Under the back of a toy's shell, one piece must trap the neck's hinge pin and house the detent that holds the neck's pose. The hinge is the datum: a 3 mm pin, 14 long, lies across the middle plane in two shell ribs that are open below and end 1 mm under its axis. The ribs are 2.4 mm thick and 9.3 apart, and between them the neck's tongue, 8.4 thick with a radius of 5, turns on the pin. Two shell bosses, 4.6 mm across, face down 7.2 mm below the axis, 8.5 mm ahead and 9.5 to the right, and 8.5 behind and 9.5 to the left. The neck's tail, 6 mm thick with a radius of 18, hangs below the pin and reaches up to 21 degrees to either side as it swings. Under its notched rim a plunger of 9 by 8.4 by 8 mm, topped 18.3 mm below the axis and with a nose 0.85 mm high that clicks into the notches, moves 1 mm on a spring 6 mm across, 10.2 long and loaded to 10.5 N. A child may press the head down with 50 N. A pair of 0.8 mm wires needs holding nearby. There is room to 37 mm below the axis; 100,000 are made a year.

Pin, tail, plunger and spring lie above one another, so a single ABS moulding can hold them all and draw straight up and down. A 3 mm plate spans the two bosses and is screwed up from below, with the screw heads sunk 1 mm.

Two saddles rise from it to 0.1 mm below the shell's ribs. They close the seats under the pin and carry a downward push. Beyond them, end stops leave the pin 0.3 mm at each end, so it needs neither head nor clip.

Below the plate the housing steps down in three stages. First comes a well 14.4 mm long at its floor, for the swinging tail. Then a close pocket guides the plunger, whose sideways load from the notches would otherwise tip it. Last is a round seat for the spring, with 0.4 mm of room on its diameter. The pocket's floor lies 1 mm under the plunger and limits its travel.

A keyhole in the plate's rim takes the wires from the side. Its slot is 0.6 mm wide, 0.2 less than a wire, so that the wires are pressed in one by one and stay. A slot of 1.2 mm would be 0.4 wider than a wire, and each could slip out again.

The part in build123d (millimetres):

```python
"""Neck retainer. Closes the seats of the neck pin and stops its ends. The tongue's tail swings in its well, over the pocket for plunger and spring.

The hinge's axis lies at x = -47, z = 32.5. The toy's front is toward -x, its left toward -y, and z points up.
"""

import math
from build123d import *

DRAFT = 1
WALL, THIN = 1.8, 1.5  # body mouldings, small mouldings
SMALL = dict(d=2.2, length=6.5, head=4.2, high=1.83, pilot=1.75, hole=2.5, boss=4.6, well=4.8)
PIVOT = (-47, 32.5)
TONGUE_HALF = 4.2
NECK_TRAVEL = 15
NECK_PIN_D, NECK_PIN, SEAT_DEPTH = 3, 14, 1  # ISO 2338 dowel, and how far its seats reach below its middle
DETENT_R = 18
DETENT_SPARE = 6
DETENT_GAP = 0.3
PLUNGER_LONG, PLUNGER_WIDE, PLUNGER_HIGH, PLUNGER_CAP, PLUNGER_PLAY, PLUNGER_LIFT = 9, 8.4, 8, 1.5, 0.2, 1
DETENT_COIL_D = 6
DETENT_FITTED = 10.2
PLUNGER_Z = PIVOT[1] - DETENT_R - DETENT_GAP
DETENT_SEAT_Z = PLUNGER_Z - PLUNGER_CAP - DETENT_FITTED
RETAINER_Z, RETAINER_T, RETAINER_GRIP, RETAINER_SCREWS = 25.3, 3, 2, [(-55.5, 9.5), (-38.5, -9.5)]
LEAD_CLIP = (-40.5, 10.4)  # middle of the keyhole for the eye lead, the pair of 0.8 mm wires


def level(z):
    return Plane.XY.offset(z)


def left(y):
    """The upright plane y to the left of the middle: it is sketched in x and z, and faces left."""
    return Plane.XZ.offset(y)


def posts(plane, spots, d, height, taper=DRAFT, mode=Mode.ADD):
    """Round posts or cored holes, d across on the plane. They narrow away from it by the taper; a negative height runs backward."""
    end = d / 2 - abs(height) * math.tan(math.radians(taper))
    with Locations(plane):
        with Locations(*[Pos(*spot) * Rot(180 * (height < 0), 0, 0) for spot in spots]):
            stand = (Align.CENTER, Align.CENTER, Align.MIN)
            Cone(d / 2, end, abs(height), align=stand, mode=mode) if taper else Cylinder(d / 2, abs(height), align=stand, mode=mode)


def holes(plane, spots, d, depth, lead=0.3):
    """Straight cored holes with a lead-in."""
    posts(plane, spots, d, depth, 0, Mode.SUBTRACT)
    if lead:
        posts(plane, spots, d + 2 * lead, math.copysign(1.2 * lead, depth), 45, Mode.SUBTRACT)


def blocks(plane, spots, long, wide, height, radius=0, taper=DRAFT, mode=Mode.ADD):
    """Drafted ribs, pads or pockets, sized on the plane like posts."""
    less = abs(height) * math.tan(math.radians(taper))
    for spot in spots:
        with BuildSketch(plane) as foot:
            with Locations(spot):
                RectangleRounded(long, wide, radius) if radius else Rectangle(long, wide)
        with BuildSketch(plane.offset(height)) as top:
            with Locations(spot):
                RectangleRounded(long - 2 * less, wide - 2 * less, max(radius - less, 0.2)) if radius else Rectangle(long - 2 * less, wide - 2 * less)
        loft([foot.sketch, top.sketch], ruled=True, mode=mode)


under, saddle, end = RETAINER_Z - RETAINER_T, PIVOT[1] - SEAT_DEPTH - 0.1, NECK_PIN / 2 + 0.3
middle, long, wide = [(PIVOT[0], 0)], PLUNGER_LONG + PLUNGER_PLAY, PLUNGER_WIDE + PLUNGER_PLAY
well = 2 * DETENT_R * math.sin(math.radians(NECK_TRAVEL + DETENT_SPARE)) + 1.5
well_z, pocket_z = PLUNGER_Z - 0.5, PLUNGER_Z - PLUNGER_HIGH - PLUNGER_LIFT
with BuildPart() as retainer:
    (x0, y0), (x1, y1) = RETAINER_SCREWS
    blocks(level(under), [((x0 + x1) / 2, 0)], x1 - x0 + 7.4, y0 - y1 + 7.4, RETAINER_T, 3.7)
    blocks(level(saddle), [(PIVOT[0], s * (TONGUE_HALF + 2.6)) for s in (-1, 1)], 3.2, 4, RETAINER_Z - saddle, 0, -DRAFT)
    posts(left(-end), [PIVOT], NECK_PIN_D + 0.05, 2 * end, 0, Mode.SUBTRACT)
    blocks(level(saddle), [(PIVOT[0], s * (end + 0.75)) for s in (-1, 1)], 3.2, 1.5, SEAT_DEPTH + 0.6)
    blocks(level(well_z - WALL), middle, well + 2 * THIN, wide + 2 * THIN + 0.2, under - well_z + WALL, 2, -0.5)
    blocks(level(pocket_z - WALL), middle, long + 2 * THIN, wide + 2 * THIN, well_z - pocket_z, 2, -0.5)
    posts(level(DETENT_SEAT_Z - WALL), middle, DETENT_COIL_D + 0.4 + 2 * THIN, pocket_z - DETENT_SEAT_Z, -0.5)
    blocks(level(well_z), middle, well, wide + 0.2, RETAINER_Z - well_z, 0.6, -0.5, Mode.SUBTRACT)
    blocks(level(pocket_z), middle, long - 0.1, wide - 0.1, well_z - pocket_z, 0.6, -0.5, Mode.SUBTRACT)
    posts(level(DETENT_SEAT_Z), middle, DETENT_COIL_D + 0.4, pocket_z - DETENT_SEAT_Z, -0.5, Mode.SUBTRACT)
    # A keyhole in the rim takes the eye lead. Its slot is narrower than a wire, so that each is pressed in and stays
    holes(level(under), [LEAD_CLIP], 2.6, RETAINER_T, 0)
    blocks(level(under), [(LEAD_CLIP[0], LEAD_CLIP[1] + 2)], 0.6, 4, RETAINER_T, 0, 0, Mode.SUBTRACT)
    holes(level(under), RETAINER_SCREWS, SMALL["well"], RETAINER_T - RETAINER_GRIP, 0)
    holes(level(under), RETAINER_SCREWS, SMALL["hole"], RETAINER_T, 0)

result = retainer.part
```
